This body holds the output bearings of a planetary gearbox and fixes it to a machine's carriage. z runs back from its front face, the pinion's side.

- Two taper roller bearing cups, 120 mm across and 18 mm wide, back to back, with their backs at z = 34 and 44.
- Front: a seal carrier with a 141.88 mm spigot, 10 mm long, and eight M2.5 screws on a 156 mm circle.
- Rear, at z = 89: a ring gear with a 123.97 mm spigot, 12 mm long, eight M8 screws on a 140 mm circle, the first at 22.5°, and two 8 mm dowels on the same circle at 135° and 270°. A 102 mm cage turns inside, from z = 67.
- Carriage: eight M12 screws at ±62/±87 and ±81/±67 mm from the axis. The body must shift at least 10 mm in the second direction to set the mesh. The joint lies between z = 40 and 65.

The pinion's peak load is 22 kN, acting 37.5 mm ahead of the front face, with 934 N m of torque. Coolant and swarf outside; 1,500 a year.

A wide flange on a hollow body suits a casting: ductile iron, sand-cast round a core, then turned and milled.

A 10 mm rib with a 112 mm bore stands between the cups, and both backs seat on it. The seats are 119.97 mm, for a press fit, and are ground in one holding so that they share an axis. Grooves 2 mm wide beside the rib let the wheel run out.

The flange is 188 x 220 x 15 mm. Its slots, 13.5 x 26 mm, give a 12 mm screw 14 mm of travel, and four M10 holes take a setting tool. The barrel behind is 164 mm across, which leaves a 20 mm wall round the 124 mm pilot, enough for the M8 threads. The dowel holes are tight here, so that the mating pieces can slip over the dowels. Zinc plating protects the outside.

CAD program (build123d, mm):

```python
"""Output housing."""

import math
from collections import namedtuple
from build123d import *

Thread = namedtuple("Thread", "d pitch clearance head")
M2_5 = Thread(2.5, 0.45, 2.9, 4.5)
M8 = Thread(8, 1.25, 9, 13)
M10 = Thread(10, 1.5, 11, 16)


def radius(size):
    """The edge of a corner that is rounded; a plain number is a chamfer."""
    return -size


BREAK = 0.5
LEAD = 1
ROOT = radius(0.5)  # turned inside corner
CUP_GRIP = 0.03  # off the seat of a main bearing's cup, N7
RELIEF_W = 2
RELIEF_DEPTH = 0.6
DRILL_POINT, TAP_ROOM = 140, 3  # degrees; pitches drilled past a blind thread
Bearing = namedtuple("Bearing", "bore od width roller count")
MAIN = Bearing(85, 120, 23, 8.2, 32)  # ISO 355 taper roller bearing 32917
NOSE_D = 170
NOSE_RING_T = 4
NOSE_SCREWS = 8
NOSE_SCREW_CIRCLE = 156
NOSE_TAP_DEPTH = 8
NOSE_PILOT_D = 142
NOSE_RING_L = 14
NOSE_L, NOSE_FILLET = 45, 5
FLANGE_W, FLANGE_H, FLANGE_T = 188, 220, 15
FLANGE_CROWN_R, FLANGE_CORNER_R, FLANGE_CHAMFER = 650, 34, 0.8
FLAT_W, FLAT_H, FLAT_RUN_OUT_R = 186, 84, 10.5  # a guide flat in each side
SLOT_W, SLOT_L = 13.5, 26  # for the machine's M12 screws: the gearbox slides into mesh and is locked there
SLOTS = [(62, 87), (81, 67)]
SETTING_HOLE = (42.5, 93)  # M10, for the setting tool
BARREL_D, BARREL_L = 164, 29
BARREL_FILLET = 3
FLANGE_BACK = NOSE_L + FLANGE_T
HOUSING_L = FLANGE_BACK + BARREL_L
RIB_Z, RIB_W, RIB_BORE = 34, 10, 112  # between the two cups
CUP_SEAT_D, CUP_SEAT_L, RING_PILOT_D = MAIN.od - CUP_GRIP, 20, 124
NOSE_PILOT_DEPTH = NOSE_RING_L - NOSE_RING_T + 0.5
CASE_SCREWS, CASE_SCREW_CIRCLE, CASE_SCREW_START = 8, 140, 22.5
CASE_TAP_DEPTH = 17
CASE_DOWEL_D = 8
CASE_DOWEL_DEPTH = 8
CASE_DOWEL_ANGLES = (135, 270)  # uneven, so that the housings go on one way only
HOUSING_NOSE = [(NOSE_D, 0, 0.3), (NOSE_D, NOSE_L, radius(NOSE_FILLET))]
HOUSING_BARREL = [(BARREL_D, FLANGE_BACK, radius(BARREL_FILLET)), (BARREL_D, HOUSING_L, 0.3)]
HOUSING_INSIDE = [(NOSE_PILOT_D, 0, LEAD), (NOSE_PILOT_D, NOSE_PILOT_DEPTH, ROOT), (CUP_SEAT_D, NOSE_PILOT_DEPTH, LEAD), (CUP_SEAT_D, RIB_Z), (RIB_BORE, RIB_Z, BREAK),
                  (RIB_BORE, RIB_Z + RIB_W, BREAK), (CUP_SEAT_D, RIB_Z + RIB_W), (CUP_SEAT_D, RIB_Z + RIB_W + CUP_SEAT_L, LEAD),
                  (RING_PILOT_D, RIB_Z + RIB_W + CUP_SEAT_L, ROOT), (RING_PILOT_D, HOUSING_L, LEAD)]
HOUSING_GROOVES = [(MAIN.od + RELIEF_DEPTH, RIB_Z - RELIEF_W, RELIEF_W), (MAIN.od + RELIEF_DEPTH, RIB_Z + RIB_W, RELIEF_W)]


def polar(r, degrees):
    return r * math.cos(math.radians(degrees)), r * math.sin(math.radians(degrees))


def bolt_circle(d, count, start=0):
    return [polar(d / 2, start + 360 * k / count) for k in range(count)]


def four_corners(*spots):
    return [(sx * x, sy * y) for x, y in spots for sx, sy in ((1, 1), (-1, 1), (-1, -1), (1, -1))]


def half_section(outside, inside, grooves=()):
    """The sketch of a turned piece, with its chamfers, radii and grooves."""
    corners = [*outside, *reversed(inside)]
    with BuildSketch(Plane.XZ) as section:
        Polygon(*[(d / 2, z) for d, z, *_ in corners], align=None)
        for d, z, edge in (c for c in corners if len(c) == 3):
            corner = section.vertices().sort_by_distance((d / 2, z, 0))[0]
            chamfer(corner, edge) if edge > 0 else fillet(corner, -edge)
        for floor, z, width, *rounded in grooves:
            inner = min(abs(c[0] - floor) for c in inside) < min(abs(c[0] - floor) for c in outside)
            with Locations((floor / 2, z)):
                (RectangleRounded if rounded else Rectangle)(2, width, *rounded, align=(Align.MAX if inner else Align.MIN, Align.MIN), mode=Mode.SUBTRACT)
    return section.sketch


def drilled(d, depth, thread=0, thread_depth=0):
    """A blind hole down from z = 0, with the drill's point and, if tapped, its thread."""
    point = d / 2 / math.tan(math.radians(DRILL_POINT / 2))
    mouth = [(thread / 2, 0), (thread / 2, -thread_depth), (d / 2, -thread_depth)] if thread else [(d / 2, 0)]
    with BuildPart() as hole:
        with BuildSketch(Plane.XZ):
            Polygon((0, 0), *mouth, (d / 2, -depth), (0, -depth - point), align=None)
        revolve(axis=Axis.Z)
    return hole.part


def tap_drill(thread):
    """DIN 336."""
    return round(thread.d - thread.pitch, 1 if thread.d > 3 else 2)


def tapped(thread, depth):
    return drilled(tap_drill(thread), depth + TAP_ROOM * thread.pitch, thread.d, depth)


def back_face(z):
    return Plane.XY.offset(z)


FRONT_FACE = Plane((0, 0, 0), x_dir=(1, 0, 0), z_dir=(0, 0, -1))
CASE_SCREW_SPOTS = bolt_circle(CASE_SCREW_CIRCLE, CASE_SCREWS, CASE_SCREW_START)
NOSE_SCREW_SPOTS = bolt_circle(NOSE_SCREW_CIRCLE, NOSE_SCREWS)
CASE_DOWEL_SPOTS = [polar(CASE_SCREW_CIRCLE / 2, angle) for angle in CASE_DOWEL_ANGLES]


def flange_outline():
    with BuildSketch() as outline:
        Rectangle(FLANGE_W, 2 * FLANGE_H)
        for side in (-1, 1):
            with Locations((0, side * (FLANGE_H / 2 - FLANGE_CROWN_R))):
                Circle(FLANGE_CROWN_R, mode=Mode.INTERSECT)
        fillet(outline.vertices(), FLANGE_CORNER_R)
        with GridLocations(FLAT_W + 3 * FLAT_RUN_OUT_R, 0, 2, 1):
            RectangleRounded(3 * FLAT_RUN_OUT_R, FLAT_H + 2 * FLAT_RUN_OUT_R, FLAT_RUN_OUT_R, mode=Mode.SUBTRACT)
    return outline.sketch


collar = FLAT_W - 4  # the turned body, inside the flange's outline
with BuildPart() as housing:
    add(Solid.extrude(Pos(0, 0, NOSE_L) * flange_outline().face(), (0, 0, FLANGE_T)))
    chamfer(housing.edges().group_by(Axis.Z)[0], FLANGE_CHAMFER)
    chamfer(housing.edges().group_by(Axis.Z)[-1], BREAK)
    with Locations(back_face(FLANGE_BACK)):
        Hole(NOSE_PILOT_D / 2)
    revolve(half_section([*HOUSING_NOSE, (collar, NOSE_L), (collar, FLANGE_BACK), *HOUSING_BARREL], HOUSING_INSIDE, HOUSING_GROOVES), axis=Axis.Z)
    with BuildSketch(back_face(NOSE_L)):
        with Locations(*four_corners(*SLOTS)):
            SlotOverall(SLOT_L, SLOT_W, rotation=90)
        with Locations(*four_corners(SETTING_HOLE)):
            Circle(M10.d / 2)
    extrude(amount=FLANGE_T, mode=Mode.SUBTRACT)
    mouths = housing.edges(Select.LAST).group_by(Axis.Z)
    chamfer(mouths[0] + mouths[-1], BREAK)
    with Locations(FRONT_FACE), Locations(*NOSE_SCREW_SPOTS):
        add(tapped(M2_5, NOSE_TAP_DEPTH), mode=Mode.SUBTRACT)
    with Locations(back_face(HOUSING_L)):
        with Locations(*CASE_SCREW_SPOTS):
            add(tapped(M8, CASE_TAP_DEPTH), mode=Mode.SUBTRACT)
        with Locations(*CASE_DOWEL_SPOTS):
            add(drilled(CASE_DOWEL_D, CASE_DOWEL_DEPTH), mode=Mode.SUBTRACT)

result = housing.part
```
